When a user tightens the collar of a robot's wrist coupling, its lip would rub on the aluminium sleeve that it clamps. This washer goes between the two and takes the wear.

Datum: the sleeve's axis. The sleeve is Ø66, with a flat shoulder out to Ø69.5 that the washer rests on. The collar's lip comes down on it with a flat from Ø67.1 outward; the collar's bore round the washer is Ø72.6. There is 0.5 mm between shoulder and lip. A lock screw in the collar holds it captive on the sleeve; with that screw out, the collar slides back along the Ø66 and bares the washer.

The collar presses with up to 14 kN while it turns, with grease. Users must be able to change a worn washer in the field, past the Ø69.5 shoulder, with the sleeve still fixed to the arm at its other end. One washer must suit every module. 150 a year, plus spares.

Aluminium turning on aluminium under 14 kN would gall, so the washer is hard stainless: 301 in spring temper, laser cut from 0.5 mm sheet. At this number a stamping tool isn't worth having.

The bore is 66.4 mm, a free fit on the sleeve, and the outside is 69.5 mm, flush with the shoulder. The lip bears from Ø67.1 to Ø69.5, which is 257 mm², so 14 kN gives 54 MPa.

A closed ring could never pass the shoulder. A 1 mm slit lets it spring open by the 3.1 mm it needs. Spread by its ends, the ring bends most opposite the slit. It is only 1.55 mm wide, so that bends it there to about 0.2% strain, or roughly 400 MPa. Spring temper yields only above 900 MPa, so it closes again afterwards. It has no other features, so it fits either way up.

The part in CadQuery (millimetres):

```python
"""Thrust washer. It keeps the collar's lip from galling on the sleeve, and is the same in every module.
It is slit: when worn, it springs over the sleeve's shoulder while the lock screw is out and the collar slid back."""

import cadquery as cq

LINK_D = 66
THRUST_WASHER = (LINK_D + 0.4, 0.5, 1)              # under the collar's lip: bore, thickness, slit
CLAMP_D = 69.5

bore, thickness, slit = THRUST_WASHER
result = (
    cq.Workplane("XY")
    .circle(CLAMP_D / 2)
    .circle(bore / 2)
    .extrude(thickness)
    .moveTo(-CLAMP_D / 2, 0)
    .rect(CLAMP_D, slit)
    .cutBlind(thickness)
)
```
